Design the shaft end of a thruster pod that works under 20 m of water, two per vehicle and ten a year. The datum is the inner face of a 10 mm end plate with a 26.6 mm hole; the pod's tube, 50 mm outside, 48 mm over its last 28 mm, and 42 mm bore, lies inward of it. A 6 mm shaft runs through on two 6 × 19 × 6 bearings, seated from 2 to 14 mm inward, with an 11 mm retaining clip just outboard of them. Two 6 × 16 × 7 lip seals sit from 1 to 15 mm outward. From inside, the motor mount's 18.96 mm spigot holds the bearings in; its flange face lies at 28 mm and two opposite M3 screws lock it at 21 mm. Thrust is 10 N either way, and the motor sheds about 14 W of heat.

Bearings, seals and tube must share one axis, so this is one turned piece with all its seats bored in line. Aluminium holds those fits and carries the motor's 14 W to the water. It is anodised against corrosion.

A 26 mm boss passes through the end plate and holds the seals in a 16 mm bore. A 3 mm flange, 50 mm across, is clamped between plate and tube. Behind it a 41.9 mm spigot carries a 38 × 2.5 mm O-ring in a 2 mm deep groove, squeezed by about a fifth.

The 19 mm bearing bore ends on a web at 2 mm that takes the thrust astern. Its 13 mm hole leaves room for the 11 mm clip. The hub stops at 27 mm, 1 mm short of the mount's flange, so the mount's spigot can reach the bearings. Two 3.4 mm cross holes pass the lock screws.

The model, in FreeCAD:

```python
"""Pod nose."""

import FreeCAD as App
import Part
from FreeCAD import Vector

EDGE = 0.5  # lead-in chamfer of bores, spigots and shaft ends
CLEAR = {3: 3.4, 4: 4.5, 5: 5.5}
GROOVE_W = 3.4
GROOVE_DEEP = 2
POD_D = 50
POD_AFT = 84
POD_BORE, SPIGOT_D, SPIGOT_L, GROOVE_AT = 42, 41.9, 10, 3
POD_FLANGE = 3
BOSS_D = 26
LOCK_X = 63
BEARING_X, BEARING_D, BEARING_W = 70, 19, 6  # two 626
SEAL_X, SEAL_D, SEAL_W, HUB_X, HUB_D, WEB_BORE = 85, 16, 7, 57, 29, 13  # two lip seals 6 x 16 x 7


def revolved(points):
    """A solid of revolution about Z, from the (radius, z) points of its half section."""
    corners = [Vector(r, 0, z) for r, z in points]
    face = Part.Face(Part.makePolygon(corners + corners[:1]))
    return face.revolve(Vector(0, 0, 0), Vector(0, 0, 1), 360)


def stepped(steps, inside=False):
    """(diameter, from, to) steps as (radius, z) points with their outer corners chamfered."""
    way, points = -1 if inside else 1, []
    for k, (d, z0, z1) in enumerate(steps):
        rises = [way * (d - steps[j][0]) / 4 if 0 <= j < len(steps) else EDGE for j in (k - 1, k + 1)]
        a, b = [max(min(EDGE, rise, (z1 - z0) / 3), 0) for rise in rises]
        points += [(d / 2 - way * a, z0), (d / 2, z0 + a)] if a else [(d / 2, z0)]
        points += [(d / 2, z1 - b), (d / 2 - way * b, z1)] if b else [(d / 2, z1)]
    return points


def ring(d0, d1, z0, z1):
    return revolved([(d0 / 2, z0), (d1 / 2, z0), (d1 / 2, z1), (d0 / 2, z1)])


def in_nose(x):
    return POD_AFT - x


SPIGOT_END = POD_FLANGE + SPIGOT_L
POD_GROOVE = (POD_BORE - 2 * GROOVE_DEEP, POD_FLANGE + GROOVE_AT, POD_FLANGE + GROOVE_AT + GROOVE_W)
NOSE_TIP, NOSE_WEB = in_nose(SEAL_X + 2 * SEAL_W), in_nose(BEARING_X + 2 * BEARING_W)
NOSE_OUT = stepped([(BOSS_D, NOSE_TIP, 0), (POD_D, 0, POD_FLANGE), (SPIGOT_D, POD_FLANGE, SPIGOT_END), (HUB_D, SPIGOT_END, in_nose(HUB_X))])
NOSE_IN = stepped([(SEAL_D, NOSE_TIP, in_nose(SEAL_X)), (WEB_BORE, in_nose(SEAL_X), NOSE_WEB), (BEARING_D, NOSE_WEB, in_nose(HUB_X))], True)

nose = revolved(NOSE_OUT + NOSE_IN[::-1])
groove = ring(POD_GROOVE[0], POD_D, *POD_GROOVE[1:])
# the two lock screws, opposite each other along Y
lock_holes = Part.makeCylinder(CLEAR[3] / 2, HUB_D + 2, Vector(0, -HUB_D / 2 - 1, in_nose(LOCK_X)), Vector(0, 1, 0))

result = nose.cut(groove).cut(lock_holes)
Part.show(result)
```
